This bracket joins one arm of a small drone to the plate above, a deck below and a leg. Take the hub's centre as datum, x along the arm and z up. The hub ends in a flat face at x 24.6, with a 3.2 mm hole, 4.5 deep, at z -7.5. The 5.5 mm arm tube runs along x and carries a hexagonal collar, 7.2 across flats, from x 47 to 62, which must be clamped. A plate lies on top at z 28, with a 2.2 mm thread-forming screw at x 26; its end needs support near x 50, with spanner room round a bolt head at x 39.5. A deck is screwed on from below at x 45, y 3, z -39. The leg, a 4 mm tube, leans out 10 degrees from x 56, z 0, and starts 6 mm down that line. Loads are a 20 N knock on the arm at x 230, and 25 N from plate to leg. Eight a year, used indoors.

Five neighbours meet here at odd angles, and only eight pieces a year are needed, so one piece sintered in PA12 beats a bracket built up from several.

- **Hub end:** a sleeve butts on the hub's face, and a 3 mm peg in the hole stops it turning.
- **Arm clamp:** an 11 mm sleeve with a hexagonal socket of 7.4 mm, slit and closed by an M2 screw with a trapped nut. It is stout because the knock bends the arm here with 20 x 0.168 = 3.4 N m.
- **Plate:** a post takes the screw at x 26. A separate prong, 3.5 mm thick, rises at x 48.5 to 52, and the gap between them leaves the spanner its room.
- **Deck:** a 6 mm post runs down to z -39. Both posts have 1.7 mm pilots, 9 mm deep.
- **Leg:** a 4.3 mm socket holds 49 mm of it. A slit eye at the mouth grips the leg while the glue sets, and a stay ties that eye to the post. A 2 mm vent at the socket's floor lets out powder and surplus glue.

The model, in build123d:

```python
"""Riser. Origin: the hub's centre. Butts on the hub, clamps the arm, and carries the sensor plate above, a strip below and a leg."""

from build123d import *

ARM_Z = 234
ARM_START = 9.6
SOCKET_D = 8.4
SOCKET_DEPTH = 15
FERRULE_FLATS = 7.2
FERRULE_PLAY = 0.2
SLEEVE_D = 11  # the clamp round a ferrule, stout for sintered nylon
SLIT = 1.6
EAR_D = 7
EAR_W = 8
EAR_BACK = 4
SLEEVE_EAR = 6.5
NUT_TRAP, NUT_TRAP_DEPTH = 4.1, 1.6  # holds a clamp's M2 nut
LEAD_IN = 0.4
M2_CLEAR = 2.2
TAPPING_PILOT = 1.7
TAPPING_DEPTH = 9
PEG_D = 3
PEG_L = 4
PEG_Z = -7.5
LUG_T = 2.5
POST_D = 6
RISER_R, RISER_FROM, RISER_TO, RISER_T, RISER_BORE = 45, 41, 62, 4.5, 5.8
RISER_ASIDE = 3  # the post stands so far beside the arm, where a driver from below passes a rod of the drone's frame
PLATE_SCREW_R = 26
PRONG_R, PRONG_W = 48.5, 3.5  # the prong under the plate's end leaves room for a spanner at the sensor stud's head
LEG_R, LEG_SPLAY, LEG_TOP, LEG_SOCKET_D = 56, 10, 6, 7
LEG_VENT = 2
LEG_EYE, LEG_EAR, LEG_EAR_D, LEG_EAR_W, LEG_SLIT = 52, 4.5, 5.5, 6, 1  # the eye that clamps a leg, so far down it
LEG_STAY, LEG_STAY_Z = 2, -29
ROD_D = 4
ROD_PLAY = 0.3
PLATE_Z = ARM_Z + 28
UPPER_STRIP_TOP = 195
UP = (Align.CENTER, Align.CENTER, Align.MIN)
DOWN = (Align.CENTER, Align.CENTER, Align.MAX)


def socket_body(mouth, length, d, ear):
    """Sleeve and clamp ears of an arm socket that runs from its mouth toward +x."""
    with BuildPart() as part:
        with BuildSketch(Plane.YZ.offset(mouth)):
            Circle(d / 2)
        extrude(amount=length)
        with BuildSketch(Plane.XZ):
            with Locations((mouth + EAR_BACK, ear)):
                Circle(EAR_D / 2)
                Rectangle(EAR_D, ear - 1, align=(Align.CENTER, Align.MAX))
        extrude(amount=EAR_W / 2, both=True)
    return part.part


def socket_room(mouth, bore, ear, nut_side):
    """Bore, lead-in, slit, screw hole and nut trap of that socket. bore: its section, grown by so much a side."""
    with BuildPart() as part:
        extrude(Plane.YZ.offset(mouth) * bore(0), amount=SOCKET_DEPTH, dir=(1, 0, 0))
        loft([Plane.YZ.offset(mouth) * bore(LEAD_IN), Plane.YZ.offset(mouth + LEAD_IN) * bore(0)])
        with Locations((mouth, 0, 0)):
            Box(SOCKET_DEPTH - 3, SLIT, ear + EAR_D, align=(Align.MIN, Align.CENTER, Align.MIN))
        with Locations((mouth + EAR_BACK, 0, ear)):
            Cylinder(M2_CLEAR / 2, EAR_W, rotation=(90, 0, 0))
        with BuildSketch(Plane.XZ.offset(-nut_side * (EAR_W / 2 - NUT_TRAP_DEPTH))), Locations((mouth + EAR_BACK, ear)):
            RegularPolygon(NUT_TRAP / 2, 6, major_radius=False)
        extrude(amount=SLEEVE_D, dir=(0, nut_side, 0))
    return part.part


def ferrule_bore(more):
    with BuildSketch() as bore:
        RegularPolygon((FERRULE_FLATS + FERRULE_PLAY) / 2 + more, 6, major_radius=False, rotation=90)
    return bore.sketch


HUB_MOUTH = ARM_START + SOCKET_DEPTH
RISER_CLAMP = Rot(0, 0, 180) * Rot(-90, 0, 0)
LEG_AXIS = Pos(LEG_R, 0, 0) * Rot(0, 180 - LEG_SPLAY, 0)  # z runs down the leg, x points inboard


def leg_sleeve():
    """A socket for the leg, along z, with a slit eye at its mouth and a vent for powder and glue at its floor."""
    r, end = (ROD_D + ROD_PLAY) / 2, LEG_EYE + LEG_EAR_D / 2 + LEAD_IN
    with BuildPart() as sleeve:
        Cylinder(LEG_SOCKET_D / 2, end, align=UP)
        with BuildSketch(Plane.XZ), Locations((LEG_EAR, LEG_EYE)):
            Circle(LEG_EAR_D / 2)
            Rectangle(LEG_EAR, LEG_EAR_D, align=(Align.MAX, Align.CENTER))
        extrude(amount=LEG_EAR_W / 2, both=True)
        with Locations((0, 0, LEG_TOP)):
            Cylinder(r, end, align=UP, mode=Mode.SUBTRACT)
        with Locations((0, 0, end)):
            Cone(r, r + LEAD_IN, LEAD_IN, align=DOWN, mode=Mode.SUBTRACT)
        with Locations(Plane.YZ * Pos(0, LEG_TOP + LEG_VENT)):
            Cylinder(LEG_VENT / 2, LEG_SOCKET_D, align=DOWN, mode=Mode.SUBTRACT)
        with Locations((0, 0, end)):
            Box(LEG_EAR + LEG_EAR_D, LEG_SLIT, 2 * LEG_EAR_D, align=(Align.MIN, Align.CENTER, Align.MAX), mode=Mode.SUBTRACT)
        with Locations((LEG_EAR, 0, LEG_EYE)):
            Cylinder(M2_CLEAR / 2, 2 * LEG_EAR_W, rotation=(90, 0, 0), mode=Mode.SUBTRACT)
    return sleeve.part


top, foot = PLATE_Z - ARM_Z, UPPER_STRIP_TOP - ARM_Z
body, room = RISER_CLAMP * socket_body(-RISER_TO, RISER_TO - RISER_FROM, SLEEVE_D, SLEEVE_EAR), RISER_CLAMP * socket_room(-RISER_TO, ferrule_bore, SLEEVE_EAR, 1)
sleeve, ear = LEG_AXIS * leg_sleeve(), (LEG_AXIS * Pos(LEG_EAR, 0, LEG_EYE - LEG_EAR_D / 2)).position
with BuildPart() as riser:
    with BuildSketch(Plane.YZ.offset(HUB_MOUTH)):
        Circle(SOCKET_D / 2)
    extrude(amount=RISER_FROM - HUB_MOUTH)
    add(body)
    with BuildSketch(Plane.YZ.offset(HUB_MOUTH)):
        with Locations((0, PEG_Z / 2)):
            SlotCenterToCenter(-PEG_Z, RISER_T, rotation=90)
    extrude(amount=LUG_T)
    with Locations(Plane.YZ.offset(HUB_MOUTH) * Pos(0, PEG_Z)):
        Cylinder(PEG_D / 2, PEG_L, align=DOWN)
    chamfer(riser.faces().sort_by(Axis.X)[0].edges(), LEAD_IN)
    with BuildSketch(Plane.XZ):
        with BuildLine():
            Polyline((RISER_FROM + 1, 0), (LEG_R - 2, 0), (PRONG_R + PRONG_W, top), (PRONG_R, top), (PRONG_R, 7), (RISER_FROM + 2, 7),
                     (PLATE_SCREW_R + 1, top - 3), (PLATE_SCREW_R - 1, top - 6.5), close=True)
        make_face()
    extrude(amount=RISER_T / 2, both=True)
    with BuildSketch(Plane.XZ):
        with BuildLine():
            Polyline((RISER_R, 0), (LEG_R, 0), (LEG_R + 3, -19), (RISER_R, -19), close=True)
        make_face()
    extrude(amount=RISER_T / 2, dir=(0, 1, 0))
    with Locations((PLATE_SCREW_R, 0, top)):
        Cylinder(POST_D / 2, TAPPING_DEPTH + 2, align=DOWN)
    with Locations((RISER_R, RISER_ASIDE, 0)):
        Cylinder(POST_D / 2, -foot, align=DOWN)
    with BuildSketch(Plane.XZ.offset(-LEG_SLIT / 2)):  # stays the leg's eye from the post
        SlotArc(Edge.make_line((RISER_R + 1, LEG_STAY_Z), (ear.X, ear.Z)), LEG_STAY)
    extrude(amount=LEG_STAY, dir=(0, 1, 0))
    add(sleeve)
    with Locations(LEG_AXIS * Pos(0, 0, LEG_TOP)):
        Cylinder((ROD_D + ROD_PLAY) / 2, LEG_EYE, align=UP, mode=Mode.SUBTRACT)
    Cylinder(RISER_BORE / 2, 4 * RISER_TO, rotation=(0, 90, 0), mode=Mode.SUBTRACT)
    add(room, mode=Mode.SUBTRACT)
    with Locations(Plane.YZ.offset(RISER_TO - SOCKET_DEPTH)):
        Cone(RISER_BORE / 2, RISER_BORE / 2 + LEAD_IN, LEAD_IN, align=DOWN, mode=Mode.SUBTRACT)
    with Locations((PLATE_SCREW_R, 0, top)):
        Cylinder(TAPPING_PILOT / 2, TAPPING_DEPTH, align=DOWN, mode=Mode.SUBTRACT)
    with Locations((RISER_R, RISER_ASIDE, foot)):
        Cylinder(TAPPING_PILOT / 2, TAPPING_DEPTH, align=UP, mode=Mode.SUBTRACT)

result = riser.part
```
